This is the lower hand lever of a spring clamp for battery terminals; the user's lead leaves through it. Datum: pivot axis, x to the tail, z to the open side, y along the pin.

- Pin, turning in it: 10 mm at y = 7 to 9, 6.2 mm at y = -7 to -9.
- Other lever: discs outside y = ±9.4; clear radius 7.6 mm about the pivot.
- Live jaw: underside z = -13.4, 13.2 mm wide, tray ending at x = -16.5; behind it a crimp barrel for the lead, 7 mm wide, from x = -13 to -5 on the same underside. A 2.5 x 6 mm thread-forming screw at x = -30.3 passes its 1 mm sheet.
- Spring: 15.5 mm coil on the pivot; 2 mm foot, underside z = -17.9, y = -5.6, ending at x = 29.8.
- Lead: 4.8 mm jacket; pulls of 60 N along, 30 N across.
- Bite: 34 N at x = -25.
- Red, insulating; 500,000 a year.

The lever must insulate, carry a lasting spring load and hold five neighbours, so I mould it in red PA6-GF30 as a channel with 2 mm walls.

The side walls rise into ears of 7.2 mm radius, 0.4 mm inside the clear space. Their holes are 10.3 and 6.5 mm, which gives the pin 0.3 mm of play and lets one stepped slide form both.

The jaw rests on 1 mm ribs and a 5 mm boss. The pilot hole is blind and leaves 1 mm of plastic over the live screw, which still gets 5 mm of thread. Two stops 0.15 mm behind the jaw take the 60 N pull.

Low ribs and a ridge locate the spring's foot, 0.4 mm clear of it, and a saddle holds the coil for the pin. Near the tail a cross wall has a closed eye, about 5 mm each way, for side pulls. It is formed through a window in the back, which saves a slide.

The model, in FreeCAD:

```python
"""Lower lever. Its two ears stand in the plane of the side walls and turn on the pin. It takes the lead."""

import FreeCAD as App
import Part
from FreeCAD import Vector
from math import cos, radians, sin, sqrt, tan

closed_angle = 29.5  # between the backs of the two levers
nose_x, tail_x = -37, 58
nose_z, tail_z, back_z = -12.2, -13.5, -20
jaw_slope, handle_slope = 7.5, 10.5  # of the rim
width = 18  # at the pivot
wall, end_wall, floor_t, floor_r, root_r = 2, 1.5, 2.1, 0.7, 0.4
side_draft, end_draft, rib_draft = 1, 3, 0.5
end_r, edge_r = 2.5, 1.6
finger_grooves, groove_x, groove_pitch = 3, 26.7, 10
groove_r, groove_depth, groove_blend = 6, 0.9, 2.5
ear_r, ear_slope, ear_chamfer = 7.2, 85, 0.5
flank_r, front_flank, rear_flank = 6, 68, 60  # slopes up to the ear, tangent to flank_r about the pivot
lower_blends = (4.5, 3)  # rim to flank, front and rear
disc_d = 18.3
disc_t = 3
disc_gap = 0.4
seat_z, rib_t, rear_rib_x, nose_rib_y = -13.4, 1, -18.5, 2.2  # ribs that carry the jaw
stop_w, stop_z, stop_play = 3.6, -10.2, 0.15  # ribs behind the jaw that take the pull of the lead
screw_x = -30.3  # a 4.5 mm screwdriver passes the other jaw when the clamp is open
boss_d, pilot_d, pilot_depth, pilot_mouth = 5, 2.1, 5.6, 2.6
guide_l, guide_h, guide_play = 10, 2.2, 0.4  # ribs beside and behind the spring's foot
saddle_l, saddle_z, saddle_r = 9, -7.5, 8.5  # ribs that hold the coil in line for the pin
eye_x, eye_z, eye_t = 42.5, -11.3, 1.6  # cross wall with a closed eye for the 4.8 mm jacket of a 6 mm2 lead
eye_h, eye_r, window_l, window_w = 5, 2, 3.8, 5.8  # the eye, and the window in the back under it
cable_w, cable_z = 4.4, -15  # notch that leads it out of the tail
tray_end_x = -16.5
barrel_x = -13
wing_l = 4
grip_l = 2.5
wing_gap = 1.5
pin_d = 6.2
pin_play = 0.3
shank_d = 10
wire_d, coil_d, coils, coil_pitch = 2, 13.5, 5, 2.1
leg_angle = 22
foot_l = 6
floor_z = back_z + floor_t
hole_d, bearing_d = pin_d + pin_play, shank_d + pin_play
face_y = width / 2 + disc_gap + disc_t
grip_x = barrel_x + wing_l + wing_gap
barrel_end_x = grip_x + grip_l


def polar(r, angle):
    return Vector(r * cos(radians(angle)), 0, r * sin(radians(angle)))


def meet(p, p_angle, q, q_angle):
    """Where two lines cross, each given by a point and an angle."""
    across = polar(1, q_angle + 90)
    return p + polar((q - p).dot(across) / polar(1, p_angle).dot(across), p_angle)


wrap = coils * 360 + 180 - closed_angle - 2 * leg_angle
leg_y = coil_pitch * wrap / 720
leg_root = polar(coil_d / 2, 270 - leg_angle)
knee = meet(leg_root, -leg_angle, Vector(0, 0, floor_z + wire_d / 2), 0)
toe = knee + Vector(foot_l, 0, 0)
guide_y, ridge_x = leg_y - wire_d / 2 - guide_play - rib_t / 2, toe.x + guide_play + rib_t / 2


def slab(outline, depth):
    """A side view in the middle plane, made solid to depth on either side."""
    return Part.Face(outline).translated(Vector(0, -depth, 0)).extrude(Vector(0, 2 * depth, 0))


def arched(points, r, depth):
    """A slab whose side view runs through these points and closes in an arc of radius r over the pivot."""
    arc = Part.Arc(points[-1], Vector(0, 0, r), points[0]).toShape()
    return slab(Part.Wire([*Part.makePolygon(points).Edges, arc]), depth)


def round_corners(body, corners, radius):
    """Fillets the edges of a slab that cross the middle plane at these corners."""
    edges = [edge for edge in body.Edges
             if any(edge.CenterOfMass.distanceToPoint(corner) < 1e-4 for corner in corners)]
    return body.makeFillet(radius, edges)


def trough(side, end, bottom, corner, edge, grooves=0):
    """A lever's drafted, rounded body before the rim is cut, set in by side, end and bottom."""
    low, lean = back_z + bottom, tan(radians(end_draft))
    tail = [Vector(tail_x - end + (z - tail_z) * lean, 0, z) for z in (low, disc_d)]
    nose = [Vector(nose_x + end - (z - nose_z) * lean, 0, z) for z in (disc_d, low)]
    body = slab(Part.makePolygon([*tail, *nose, tail[0]]), width)
    if grooves:
        centres = [groove_x + (i - (grooves - 1) / 2) * groove_pitch for i in range(grooves)]
        reach = sqrt(groove_r**2 - (groove_r - groove_depth)**2)
        for x in centres:
            body = body.cut(Part.makeCylinder(groove_r, 2 * width, Vector(x, -width, low + groove_depth - groove_r),
                                              Vector(0, 1, 0)))
        rims = [Vector(x + way * reach, 0, low) for x in centres for way in (-1, 1)]
        body = round_corners(body, rims, groove_blend)
    body = round_corners(body, [tail[0], nose[-1]], corner)
    section = [Vector(-2 * tail_x, way * (width / 2 - side + z * tan(radians(side_draft))), z)
               for way, z in ((1, low - 1), (1, disc_d), (-1, disc_d), (-1, low - 1))]
    sides = Part.Face(Part.makePolygon([*section, section[0]])).extrude(Vector(4 * tail_x, 0, 0))
    body = body.common(sides)
    faces = sorted(body.Faces, key=lambda face: face.CenterOfMass.y)
    edges = [e for face in (faces[0], faces[-1]) for e in face.Edges if e.CenterOfMass.z < disc_d - 1e-3]
    return body.makeFillet(edge, edges)


def outer_body():
    return trough(0, 0, 0, end_r, edge_r, finger_grooves)


def below_rim(margin):
    """All that lies under the rim, to margin beyond the lever. The rim rises into the ears."""
    front, rear = polar(flank_r, 90 + front_flank), polar(flank_r, 90 - rear_flank)
    nose, tail = Vector(nose_x, 0, nose_z), Vector(tail_x, 0, tail_z)
    front_root = meet(nose, jaw_slope, front, front_flank)
    rear_root = meet(tail, -handle_slope, rear, -rear_flank)
    left, right, low = nose_x - margin, tail_x + margin, back_z - margin
    depth = width / 2 + margin
    rim = arched([rear, rear_root, tail, Vector(right, 0, tail_z), Vector(right, 0, low), Vector(left, 0, low),
                  Vector(left, 0, nose_z), nose, front_root, front], flank_r, depth)
    for corner, radius in zip((front_root, rear_root), lower_blends):
        rim = round_corners(rim, [corner], radius)
    ear_front, ear_rear = polar(ear_r, 90 + ear_slope), polar(ear_r, 90 - ear_slope)
    back = Vector(0, 0, back_z)
    ears = arched([ear_rear, meet(ear_rear, -ear_slope, back, 0), meet(ear_front, ear_slope, back, 0), ear_front],
                  ear_r, depth)
    return rim.fuse(ears)


def rounded(runs):
    """A closed outline of straight runs, each joined to the next by a tangent arc."""
    edges = []
    for run, following in zip(runs, runs[1:] + runs[:1]):
        points = [Vector(x, y, 0) for x, y in run]
        for start, end in zip(points, points[1:]):
            edges.append(Part.makeLine(start, end))
            heading = (end - start).normalize()
        start, end = points[-1], Vector(following[0][0], following[0][1], 0)
        chord = (end - start).normalize()
        along = heading.dot(chord)
        bulge = (heading - chord * along) * (start.distanceToPoint(end) / 2 / (1 + along))
        edges.append(Part.Arc(start, (start + end) * 0.5 + bulge, end).toShape())
        heading = chord * (2 * along) - heading
    return Part.Wire(edges)


def seat_outline(grow):
    """The ribs and the screw boss under the jaw, grown all round."""
    rib, boss, bend = rib_t / 2 + grow, boss_d / 2 + grow, floor_r - grow
    side, nose, end = width / 2 + grow, nose_x - grow, barrel_end_x - rib_t / 2
    reach = boss + bend  # from the boss to the centres of the fillets on it
    near, inner = rib + bend, nose_rib_y - rib - bend
    far, outer = sqrt(reach**2 - near**2), sqrt(reach**2 - inner**2)
    touch = boss / reach
    upper = [
        [(end, rib), (rear_rib_x + near, rib)],
        [(rear_rib_x + rib, near), (rear_rib_x + rib, side), (rear_rib_x - rib, side), (rear_rib_x - rib, near)],
        [(rear_rib_x - near, rib), (screw_x + far, rib)],
        [(screw_x + far * touch, near * touch)],
        [(screw_x + near * touch, far * touch)],
        [(screw_x + rib, far), (screw_x + rib, side), (screw_x - rib, side), (screw_x - rib, nose_rib_y + near)],
        [(screw_x - near, nose_rib_y + rib), (nose, nose_rib_y + rib), (nose, nose_rib_y - rib),
         (screw_x - outer, nose_rib_y - rib)],
        [(screw_x - outer * touch, inner * touch)],
    ]
    lower = [[(x, -y) for x, y in reversed(run)] for run in reversed(upper)]
    return [rounded(upper + lower)]


def guide_outlines(grow):
    """The ribs beside and behind the spring's foot, grown all round."""
    rib, side = rib_t / 2 + grow, width / 2 + grow
    start = ridge_x + rib_t - guide_l
    runs = [
        [(start, guide_y - rib), (ridge_x, guide_y - rib)],
        [(ridge_x + rib, guide_y), (ridge_x + rib, side), (ridge_x - rib, side), (ridge_x - rib, guide_y + rib),
         (start, guide_y + rib)],
    ]
    return [rounded([[(x, way * y) for x, y in run] for run in runs]) for way in (1, -1)]


def slot_outlines(points, length, grow, angle=0):
    """Round-ended ribs, grown all round."""
    half, rib = (length - rib_t) / 2, rib_t / 2 + grow
    slot = rounded([[(-half, -rib), (half, -rib)], [(half, rib), (-half, rib)]])
    slot = slot.rotated(Vector(0, 0, 0), Vector(0, 0, 1), angle)
    return [slot.translated(Vector(x, y, 0)) for x, y in points]


def eye_outline(length, breadth):
    """A rectangle about the axis of the eye."""
    corners = [Vector(eye_x + i * length / 2, j * breadth / 2, 0) for i, j in ((-1, -1), (1, -1), (1, 1), (-1, 1))]
    return Part.makePolygon([*corners, corners[0]])


def drafted(outlines, top, bottom):
    """Ribs with these outlines at top, which grow by their draft down to bottom."""
    spread = (top - bottom) * tan(radians(rib_draft))
    return [
        Part.makeLoft([head.translated(Vector(0, 0, top)), foot.translated(Vector(0, 0, bottom))], True)
        for head, foot in zip(outlines(0), outlines(spread))
    ]


def inner_ribs():
    """The jaw seat and its stops, the spring guides, the coil's saddle and the wall for the lead's eye."""
    stop_x = tray_end_x + stop_play + rib_t / 2
    stops = [(stop_x, -width / 2), (stop_x, width / 2)]
    saddles = [(0, -guide_y), (0, guide_y)]
    coil_room = Part.makeCylinder(saddle_r, width, Vector(0, -width / 2, 0), Vector(0, 1, 0))
    ribs = [
        *drafted(seat_outline, seat_z, back_z),
        *drafted(lambda grow: slot_outlines(stops, 2 * stop_w, grow, 90), stop_z, back_z),
        *drafted(guide_outlines, floor_z + guide_h, floor_z - 1),
        *[saddle.cut(coil_room)
          for saddle in drafted(lambda grow: slot_outlines(saddles, saddle_l, grow), saddle_z, back_z)],
        *drafted(lambda grow: [eye_outline(eye_t + 2 * grow, width + 2 * grow)], eye_z, back_z),
    ]
    return Part.makeCompound([solid for rib in ribs for solid in rib.Solids])


def inner_room():
    """The hollow of the lever around its ribs, rounded where they rise from the floor and the walls."""
    hollow, ribs = trough(wall, end_wall, floor_t, floor_r + 0.1, floor_r), inner_ribs()
    own_edges = Part.makeCompound(hollow.Edges + ribs.Edges)

    def at_root(edge):
        middle = Part.Vertex(edge.valueAt(edge.getParameterByLength(edge.Length / 2)))
        return middle.distToShape(own_edges)[0] > 1e-3

    room = hollow.cut(ribs)
    return room.makeFillet(root_r, [edge for edge in room.Edges if at_root(edge)])


def shell():
    """The channel with its jaw seat, spring guides and cable notch."""
    left, left_top, right_top, right = [
        Vector(tail_x, y, cable_z + z)
        for y, z in ((-cable_w / 2, 0), (-cable_w / 2, cable_w), (cable_w / 2, cable_w), (cable_w / 2, 0))
    ]
    notch_outline = Part.Wire([
        Part.makeLine(left, left_top),
        Part.makeLine(left_top, right_top),
        Part.makeLine(right_top, right),
        Part.Arc(right, Vector(tail_x, 0, cable_z - cable_w / 2), left).toShape(),
    ])
    cable_notch = Part.Face(notch_outline).extrude(Vector(-2 * wall, 0, 0))
    mouth, down = Vector(screw_x, 0, seat_z), Vector(0, 0, -1)
    pilot = Part.makeCylinder(pilot_d / 2, pilot_depth, mouth, down)
    countersink = Part.makeCone(pilot_mouth / 2, 0, pilot_mouth / 2 / tan(radians(82 / 2)), mouth, down)
    return (
        outer_body()
        .cut(inner_room())
        .common(below_rim(wall))
        .cut(cable_notch)
        .cut(pilot.fuse(countersink))
    )


def lead_eye():
    """The opening of the eye, which rises from a window in the back."""
    top = back_z + floor_t + eye_h
    inset = (top - back_z) * tan(radians(end_draft))
    window = eye_outline(window_l, window_w).translated(Vector(0, 0, back_z))
    head = eye_outline(window_l - 2 * inset, window_w - 2 * inset).translated(Vector(0, 0, top))
    eye = Part.makeLoft([window, head], True)
    edges = [edge for edge in eye.Edges if edge.BoundBox.ZMin > top - 0.01 and edge.BoundBox.YLength < 0.01]
    return eye.makeFillet(eye_r, edges)


def ear_holes():
    """The far ear turns on the pin's shank, the near one on its slim end."""
    y = wall - width / 2 - ear_chamfer
    step = (bearing_d - hole_d) / 2
    profile = Part.makePolygon([
        Vector(0, -face_y, 0), Vector(hole_d / 2, -face_y, 0), Vector(hole_d / 2, y, 0),
        Vector(bearing_d / 2, y + step, 0), Vector(bearing_d / 2, face_y, 0), Vector(0, face_y, 0),
        Vector(0, -face_y, 0),
    ])
    return Part.Face(profile).revolve(Vector(0, 0, 0), Vector(0, 1, 0), 360)


result = shell().cut(ear_holes()).cut(lead_eye())
Part.show(result)
```
